The forearm of a desktop robot hangs on one side plate, and that plate is yours. Datum: forearm axis above the elbow, x forward, z up.

- Elbow axle: an M4 screw from outside at (0, -13.5). A motor case stands 6.5 mm behind the inner face, so no spanner gets in.
- Link pin: an M3 screw from outside at (-24, -20.4). The link pulls with up to 178 N, 1.6 mm off your face.
- Inner bulkhead: M3 screws at (-3.5, 6.3) and (-3.5, -0.7).
- Front collar: an ear inside, with an M3 cap screw at (27.5, 4).
- The upper arm's wall passes 4 mm outside you. A motor on it shares your plane: its case comes within 24 mm of the axle, a nut on its ear within 16.6 mm, and the case within 7.8 mm of the link pin's centre at the end of swing.

The elbow swings 107°, and its servo stalls at 2.38 N m. Classroom use, 2,000 a year.

Both elbow screws come from outside and nothing can be held behind them, so the plate itself must give them threads. At 3 mm, 6061-T6 gives the M3 link pin six turns. The M4 axle is tightened and undone at every repair, so it gets a 5.4 mm hole for a self-clinching steel nut, pressed in before the housing is built.

The plate is laser-cut flat, and the holes, thread and counterbore are finished on the mill. The two bulkhead holes are 3.4 mm clearance.

Below the axle the edge is 7 mm away, at z = -20.5, well inside the 16.6 mm where the motor's nut begins. The clinch nut sets this distance: makers' tables ask for 6.9 mm from an M4 nut's centre to the edge, or the edge may bulge and grip it less. An edge at z = -20 would be 0.4 mm too near. The sloping edge in front carries on down its own line to meet the lower one. Behind, a lug reaches down to the link pin with 4 to 5.5 mm of metal round its centre, so it passes the motor at the end of swing.

The collar's screw is counterbored by 1 mm. Its 3 mm head then stands 2 mm out and leaves 2 mm of the gap. A small window near the front is left open.

The model, in CadQuery:

```python
"""Elbow cheek, drawn flat as seen from outside: x is forward and y is up (the brief's z), both from the brief's datum. The inner face lies on z = 0, the outer on z = 3."""

from math import cos, radians, sin
import cadquery as cq

TUBE_OFFSET = 13.5  # elbow to the forearm's axis
PLATE = 3
M2, M2_5, M3, M4 = 2, 2.5, 3, 4
CLEAR = {M2: 2.4, M2_5: 2.9, M3: 3.4, M4: 4.5}
COUNTERBORE = 6.2
CLINCH_SHANK = (5.4, 0.9)
CRANK = 25
PIN_ANGLE = 196
HOUSING_REAR, HOUSING_FRONT, HOUSING_TOP = -25.5, 34.5, 11.5
BULKHEAD_X, BULKHEAD_SCREWS = -3.5, (6.3, -0.7)
COLLAR_SCREW_X = 27.5
COLLAR_SCREWS = (4, -3)
HOUSING_SINK = 1


def polar(radius, angle, centre=(0, 0)):
    return (centre[0] + radius * cos(radians(angle)), centre[1] + radius * sin(radians(angle)))


def window(x0, x1, y0, y1, radius):
    """A cutter through the plate, with rounded corners."""
    return (
        cq.Workplane("XY")
        .box(x1 - x0, y1 - y0, PLATE, centered=False)
        .edges("|Z")
        .fillet(radius)
        .translate((x0, y0, 0))
    )


HOUSING_BACK = [(HOUSING_REAR, 7.5), (-19, 7.5), (-16, HOUSING_TOP), (0, HOUSING_TOP), (1, 10), (8.5, 10), (10, HOUSING_TOP), (HOUSING_FRONT, HOUSING_TOP), (HOUSING_FRONT, -7)]
HOUSING_WINDOW = (14, 20.5, 0, 5, 1.2)
ELBOW_AXLE = (0, -TUBE_OFFSET)
LINK_PIN = polar(CRANK, PIN_ANGLE, ELBOW_AXLE)
BULKHEAD_HOLES = [(BULKHEAD_X, z) for z in BULKHEAD_SCREWS]
COLLAR_HOLES = [(COLLAR_SCREW_X, z) for z in COLLAR_SCREWS]

# the three corners around the link pin have a larger radius
upright = cq.selectors.StringSyntaxSelector("|Z")
pin_lug = cq.selectors.BoxSelector((-30, -26, -1), (-22, -15, PLATE + 1))

cheek = (
    cq.Workplane("XY")
    # the edge at -20.5 is 7 from the clinch nut's centre, which needs 6.9
    .polyline([*HOUSING_BACK, (24, -9.5), (5.14, -20.5), (-18, -20.5), (-23, -25.5), (-29.5, -24.5), (-29.5, -17.5), (HOUSING_REAR, -13)])
    .close()
    .extrude(PLATE)
    .edges(upright - pin_lug)
    .fillet(1)
    .edges(upright & pin_lug)
    .fillet(3)
    .cut(window(*HOUSING_WINDOW))
)

cheek = (
    cheek.faces(">Z")
    .workplane(origin=(0, 0, PLATE))
    .pushPoints(BULKHEAD_HOLES)
    .hole(CLEAR[M3])
    .pushPoints([ELBOW_AXLE])
    .hole(CLINCH_SHANK[0])
    .pushPoints([LINK_PIN])
    .hole(M3)
    .pushPoints([COLLAR_HOLES[0]])
    .cboreHole(CLEAR[M3], COUNTERBORE, HOUSING_SINK)
)

result = cheek
```
